A small servo needs 20,000 of these wheels a year, each pressed on the toothed end of a pinion (11 teeth, module 0.4, turned down to 4.8 mm, 1.35 mm long) to which it passes 0.74 N m at stall. It is driven, in grease, by an 11-tooth pinion of module 0.3, shifted out by 0.4 module, 7.8 mm away. Heights count from the shoulder on which it sits: another wheel turns below -0.3 mm, a shaft 8.8 mm away is 4.6 mm thick up to a collar at 2.55 mm, and a fixed boss 7.0 mm across hangs down on the wheel's own axis to 1.6 mm, with a 4.0 mm bush in it that reaches 1.4 mm.

Forty-one teeth, shifted in by 0.4 module, suit the 7.8 mm centres. The wheel is then 12.66 mm across and passes the 4.6 mm shaft with 0.17 mm to spare.

At stall the teeth carry 0.74 / 0.00615 = 120 N. They get the full 2.25 mm of width that fits under the collar, and still see about 2,150 MPa on the flanks, hence case-hardened 16MnCr5.

The boss would hit a plain disc of that width. A recess 9.6 mm across and 1.0 mm deep lets it in, and leaves a 1.25 mm plate and 0.85 mm of rim under the teeth. The toothed hole is broached to the pinion's own outline, 0.02 mm tight over the tips. With 0.3 mm to the neighbours on both faces, the wheel is ground flat after hardening.

The model, in build123d:

```python
"""Third wheel."""

import math
from build123d import *

STAGES = [(0.3, 8, 39, 0.03), (0.3, 11, 41, 0.02), (0.3, 11, 41, 0.02), (0.4, 11, 33, 0.015)]  # 0.3 is the finest hob
SHIFT, PRESSURE_ANGLE = 0.4, 20  # pinions are shifted out, wheels in
STUB_D = {1: 3.6, 2: 3.6, 3: 4.8}  # the turned-down teeth that go into the wheel
STUB_PRESS = {1: 0.03, 2: 0.02, 3: 0.02}
WHEEL_WIDTH = {1: 0.9, 2: 1.2, 3: 2.25, 4: 4.0}
RECESS_D, RECESS_DEPTH = 9.6, {2: 0.6, 3: 1.0}


def polar(radius, degrees):
    return radius * math.cos(math.radians(degrees)), radius * math.sin(math.radians(degrees))


def wheel_tip(n):
    module, _, teeth, _ = STAGES[n - 1]
    return module * (teeth + 2 - 2 * SHIFT)


def toothed(z, module, teeth, shift, thinning, outside):
    """Involute teeth at height z, the first on +X."""
    pitch_r, alpha = module * teeth / 2, math.radians(PRESSURE_ANGLE)
    base_r, root_r, tip_r = pitch_r * math.cos(alpha), pitch_r + module * (shift - 1.25), outside / 2
    thickness = module * (math.pi / 2 + 2 * shift * math.tan(alpha)) - thinning

    def half_tooth(r):
        roll = math.acos(min(base_r / r, 1))
        return math.degrees(thickness / 2 / pitch_r + math.tan(alpha) - alpha - math.tan(roll) + roll)

    foot_r, step = root_r + module / 4, 360 / teeth
    start_r = max(base_r, foot_r)
    flank = [start_r + (tip_r - start_r) * (k / 4) ** 1.5 for k in range(5)]
    with BuildLine(mode=Mode.PRIVATE) as tooth:
        for side in (-1, 1):
            Spline(*[polar(r, side * half_tooth(r)) for r in flank])
            if start_r > foot_r:
                Line(*[polar(r, side * half_tooth(r)) for r in (foot_r, start_r)])
        CenterArc((0, 0), tip_r, -half_tooth(tip_r), 2 * half_tooth(tip_r))
        ThreePointArc(polar(foot_r, half_tooth(foot_r)), polar(root_r, step / 2), polar(foot_r, step - half_tooth(foot_r)))
    with BuildSketch(Plane.XY.offset(z)) as outline:
        make_face([edge.rotate(Axis.Z, k * step) for k in range(teeth) for edge in tooth.edges()])
    return outline.sketch


def pinion_teeth(n, outside):
    module, teeth, _, thinning = STAGES[n]
    return toothed(0, module, teeth, SHIFT, thinning, outside)


def wheel_teeth(n, z=0):
    module, _, teeth, thinning = STAGES[n - 1]
    return toothed(z, module, teeth, -SHIFT, thinning, wheel_tip(n))


def stub_hole(n):
    """The toothed hole into which pinion n's stub is pressed."""
    return pinion_teeth(n, STUB_D[n] - STUB_PRESS[n])


n = 3

with BuildPart() as gear:
    extrude(wheel_teeth(n), WHEEL_WIDTH[n])
    extrude(stub_hole(n), WHEEL_WIDTH[n], mode=Mode.SUBTRACT)
    if n in RECESS_DEPTH:
        with Locations((0, 0, WHEEL_WIDTH[n])):
            Hole(RECESS_D / 2, RECESS_DEPTH[n])

result = gear.part
```
